On a tracked carrier, this part joins a drive shaft to a track sprocket that must come off without disturbing the shaft. Distances run outward from the shaft bearing's outer face. The shaft is 25 mm, ends at 54 mm, and has a key 8 mm wide and 45 mm long that stands 3 mm proud; a 36 mm washer and bolt on its end press this part against the bearing's inner ring, 40 mm outside. The bearing's housing, 62 mm in bore, reaches out to 7 mm. The sprocket and its discs, 24 mm thick in all, with bores of 38 mm in the sprocket and 38.4 mm in the discs, begin at 30 mm, with six M8 bolts and two 10 mm dowels on a 58 mm circle. Peak torque is 270 N m. 120 a year.

The key decides the material. 270 N m at 12.5 mm radius is 21.6 kN on a flank 3 mm high and 37 mm long between the key's round ends: 195 MPa. I turn the hub from 42CrMo4 and broach the keyway right through.

The nose is 38 mm across, so it presses only on the inner ring and passes into the housing. A 76 mm flange, 12 mm thick, ends at 30 mm, where the stack sits. From there a 37.8 mm spigot centres the sprocket and carries the discs. The hub is 55 mm long, 1 mm past both stack and shaft, so the end washer clamps the hub and not the shaft's end. The 36 mm washer lets the sprocket slide off over it.

The bolts thread into the flange, pass the sprocket in clearance holes and only clamp. Two dowels pressed into the flange carry the torque, 4.7 kN each.

The weak spot is the spigot's wall over the keyway's corners, 2.6 mm. The flange beside it helps, but a larger shaft would not fit inside this spigot.

The model, in CadQuery:

```python
"""Sprocket hub."""

import math
import cadquery as cq

TRACK_Y = 450
POST_T = 30
FLAT_BAR = 6
PLATE = 12
BAY_Y = 320
SHAFT_BEARING = (30, 62, 16)
HUB_PILOT, HUB_PCD, HUB_BOLTS = 38, 58, 6
DOWEL_D = 10
DOWEL_SEAT = DOWEL_D - 0.02
SHAFT_D = 25
KEY_W = 8
KEY_TOP = 15.8
PLATE_Y = BAY_Y - POST_T
HOUSING_Y = PLATE_Y + PLATE
HOUSING_L = 113
BEARING_Y = HOUSING_Y + HOUSING_L - 7 - SHAFT_BEARING[2]
HUB_Y = BEARING_Y + SHAFT_BEARING[2]
HUB_FACE = TRACK_Y - PLATE / 2 - FLAT_BAR - HUB_Y
HUB_L, HUB_FLANGE, HUB_FLANGE_D = HUB_FACE + PLATE + 2 * FLAT_BAR + 1, 12, 76
HUB_NOSE = [(18.5, 0), (19, 0.5), (19, 8), (22, 11), (22, HUB_FACE - HUB_FLANGE), (HUB_FLANGE_D / 2 - 0.5, HUB_FACE - HUB_FLANGE), (HUB_FLANGE_D / 2, HUB_FACE - HUB_FLANGE + 0.5)]
HUB_TAIL = [(HUB_PILOT / 2 - 0.9, HUB_L), (HUB_PILOT / 2 - 0.1, HUB_L - 0.8), (HUB_PILOT / 2 - 0.1, HUB_FACE), (HUB_FLANGE_D / 2 - 0.5, HUB_FACE), (HUB_FLANGE_D / 2, HUB_FACE - 0.5)]


def ring_of(diameter, count, start=0):
    """Points on a pitch circle."""
    return [(diameter / 2 * math.cos(a), diameter / 2 * math.sin(a)) for a in (math.radians(start + 360 * k / count) for k in range(count))]


def half_section(points):
    """A section through the Z axis, from (radius, z) points."""
    return cq.Workplane("XZ").polyline(points).close()


DOWELS = ring_of(HUB_PCD, 2, 90)
HUB_BORE = [(SHAFT_D / 2 + 0.8, HUB_L), (SHAFT_D / 2, HUB_L - 0.8), (SHAFT_D / 2, 0.8), (SHAFT_D / 2 + 0.8, 0)]

flange_face = cq.Workplane("XY", origin=(0, 0, HUB_FACE))

hub = (
    half_section([*HUB_NOSE, *HUB_TAIL[::-1], *HUB_BORE])
    .revolve(360, (0, 0, 0), (0, 1, 0))
    .cut(cq.Workplane("XY").box(KEY_TOP, KEY_W, HUB_L, centered=(False, True, False)))
    .copyWorkplane(flange_face)
    .pushPoints(ring_of(HUB_PCD, HUB_BOLTS))
    .hole(8, HUB_FLANGE)  # M8
    .copyWorkplane(flange_face)
    .pushPoints(DOWELS)
    .hole(DOWEL_SEAT, HUB_FLANGE)
)

result = hub
```
